- A pull-out shelf for component trays up to 350 x 380 in a dry-gas cabinet. It carries 50 N, spread out.
- Datum: the chamber's centre plane and the front frame's sealing face.
- It rests on two 3 mm wire rails, 208.5 to either side, at any of thirteen levels 12.7 apart.
- The wires' uprights stand 218.5 to either side, 59.5 and 364.5 back.
- It comes in through an opening 438 wide. The chamber ends 451 back; door fittings reach 15.4 in.
- It slides by hand, often askew, and comes right out without tools.
- Gas must pass through it. It must conduct to the rails.
- Cleaned with water and alcohol; 2,000 a year.

Stainless 304 conducts, survives cleaning and sheds no coating onto parts. At 0.91 mm, flat sheet would sag under the trays, so every edge is folded. The sides rise 12.7 mm and turn out into flanges that lie on the rails. Front and rear have 9 mm lips.

The tray is 398 mm wide and hangs between the rails. Over the flanges it measures 434, which leaves 1.5 mm to each upright. That is tight for a skewed shelf, so the flanges' ends taper by 5 mm over 30 and have rounded corners. The depth of 424 mm fits between door fittings and back.

Turret punching suits the 672 equal slots, 2.4 x 25.4 mm, which open about a quarter of the floor to the gas. The webs between them are 2.7 mm, nearly three thicknesses, so they stay flat. The middle is left plain. Corners are cut back 3.5 mm so the folds do not meet. The slotted floor's sag under 50 N is to be tested.

The model, in CadQuery:

```python
"""Shelf. The origin is the middle of the floor's underside, on the chamber's centre plane and, with the shelf in place, 232 behind the front frame's sealing face."""

import cadquery as cq

STEEL_T = 0.91
SHELF_W, TRAY_W, SHELF_L, TRAY_H, LIP_H, FLANGE_R, RELIEF = 434, 398, 424, 12.7, 9, 6, 3.5
LEAD_W, LEAD_L = 5, 30  # the flanges' tapered ends lead a skewed shelf past the uprights
SLOT_W, SLOT_L, SLOT_PITCH, COLUMNS, ROWS, ROW_PITCH, FIRST_ROW, PLAIN_COLUMNS = 2.4, 25.4, 5.08, 71, 5, 33.3, 41, 19


def shelf_slots():
    columns = [c - COLUMNS // 2 for c in range(COLUMNS)]
    return [(c * SLOT_PITCH, s * (FIRST_ROW + row * ROW_PITCH)) for s in (1, -1) for row in range(ROWS) for c in columns if row or abs(c) > PLAIN_COLUMNS // 2]


t = STEEL_T
wall, lip = TRAY_W / 2, SHELF_L / 2

# The section across the shelf: floor, walls and flanges, bent to the inside radius t
across = (
    cq.Workplane("XZ")
    .moveTo(0, 0)
    .lineTo(wall - 2 * t, 0)
    .tangentArcPoint((2 * t, 2 * t))
    .lineTo(wall, TRAY_H - 2 * t)
    .tangentArcPoint((t, t))
    .lineTo(SHELF_W / 2, TRAY_H - t)
    .lineTo(SHELF_W / 2, TRAY_H)
    .lineTo(wall + t, TRAY_H)
    .tangentArcPoint((-2 * t, -2 * t))
    .lineTo(wall - t, 2 * t)
    .tangentArcPoint((-t, -t))
    .lineTo(0, t)
    .mirrorY()
    .extrude(SHELF_L / 2 - RELIEF, both=True)
)

x, y = SHELF_W / 2, SHELF_L / 2 - RELIEF
side = [(x - LEAD_W, -y), (x, LEAD_L - y), (x, y - LEAD_L), (x - LEAD_W, y)]
plan = (
    cq.Workplane("XY")
    .polyline(side + [(-u, -v) for u, v in side])
    .close()
    .extrude(TRAY_H)
    .edges("|Z")
    .edges(">Y or <Y")
    .fillet(FLANGE_R)
)

# The section along the shelf: floor and end lips
along = (
    cq.Workplane("YZ")
    .moveTo(0, 0)
    .lineTo(lip - 2 * t, 0)
    .tangentArcPoint((2 * t, 2 * t))
    .lineTo(lip, LIP_H)
    .lineTo(lip - t, LIP_H)
    .lineTo(lip - t, 2 * t)
    .tangentArcPoint((-t, -t))
    .lineTo(0, t)
    .mirrorY()
    .extrude(TRAY_W / 2 - RELIEF, both=True)
)

slots = (
    cq.Workplane("XY", origin=(0, 0, -t))
    .pushPoints(shelf_slots())
    .rect(SLOT_W, SLOT_L)
    .extrude(3 * t)
)

result = across.intersect(plan).union(along).cut(slots)
```
